- 40,000 a year, one for each end of a motor's stator core.
- It carries the wire over twelve steel teeth and keeps the end turns away from housing and rotor.
- Datum: the core's end face and the shaft axis.
- Teeth: 10 mm wide, every 30 degrees, from the 39 mm bore radius to a slot floor at 55.2 mm. Slot liners stand 2 mm out on both sides of each tooth.
- Coils: wound under tension by needle, in 0.85 mm wire. They build up 7.2 mm at the outer end of the tooth and 3.8 mm at the inner end.
- Housing bore around the part: 120 mm at its narrowest. The rotor's radius is 38.4 mm.
- Copper runs at 127 C on average and up to 137 C. Impregnating resin follows.

Hot copper under tension presses on this part for life, so it is moulded in PPS with 40% glass, which stays stiff at 137 C. One ring carries all twelve saddles, so a single piece insulates a whole end.

Each saddle is 10 mm wide, like the tooth, and fits between the liners. It is 4 mm high with 2 mm corner radii, so the wire bends gently.

The outer fence is 11.5 mm high: 4 mm of saddle and 7.2 mm of coil, with 0.3 mm to spare. At the inner end the coil reaches 7.8 mm, and a 9.5 mm lip holds it back from the rotor. The lip starts 0.3 mm behind the core's bore, so it never narrows the air gap.

The outside is 119 mm, which leaves at least 0.5 mm all round in the housing. The back is flat, so the mould parts there. The fence and lips taper for release.

The part in build123d (millimetres):

```python
"""End insulator. A ring with a saddle for each tooth, and fences that keep the end turns off the housing and the rotor."""

import math
from build123d import *

STATOR_BORE = 78
SLOTS = 12
TOOTH_W = 10
SADDLE_T, FENCE_T, FENCE_H, LIP_T, LIP_H, LIP_BACK, INSULATOR_D, INSULATOR_BORE = 4, 2, 11.5, 1.6, 9.5, 0.3, 119, 112
COIL_BEND = 2


def outline(points, plane=Plane.XY):
    """A closed outline through points (u, v); a third number rounds that corner."""
    with BuildSketch(plane) as sketch:
        with BuildLine():
            Polyline([p[:2] for p in points], close=True)
        make_face()
        for radius in {p[2] for p in points if len(p) > 2}:
            corners = [p[:2] for p in points if p[2:] == (radius,)]
            fillet([v for v in sketch.vertices() if any(math.dist((v.X, v.Y), c) < 0.001 for c in corners)], radius)
    return sketch.sketch


def half_section(points):
    """An outline of (radius, z) points, to revolve about z."""
    return outline(points, Plane.XZ)


bore, tip = INSULATOR_BORE / 2, STATOR_BORE / 2 + LIP_BACK
with BuildPart() as saddle:
    extrude(outline([(-TOOTH_W / 2, 0), (TOOTH_W / 2, 0), (TOOTH_W / 2, SADDLE_T, COIL_BEND), (-TOOTH_W / 2, SADDLE_T, COIL_BEND)], Plane.YZ.offset(tip + 1)), bore - tip, dir=(1, 0, 0))
    with BuildSketch():
        with Locations((tip + LIP_T / 2, 0)):
            Rectangle(LIP_T, TOOTH_W + 0.6)
    extrude(amount=LIP_H, taper=1)
with BuildPart() as insulator:
    revolve(half_section([(bore, 0), (INSULATOR_D / 2, 0), (INSULATOR_D / 2, FENCE_T), (bore + FENCE_T + 0.2, FENCE_T, 0.5), (bore + FENCE_T, FENCE_H), (bore + 0.2, FENCE_H)]), Axis.Z)
    with PolarLocations(0, SLOTS):
        add(saddle.part)

result = insulator.part
```
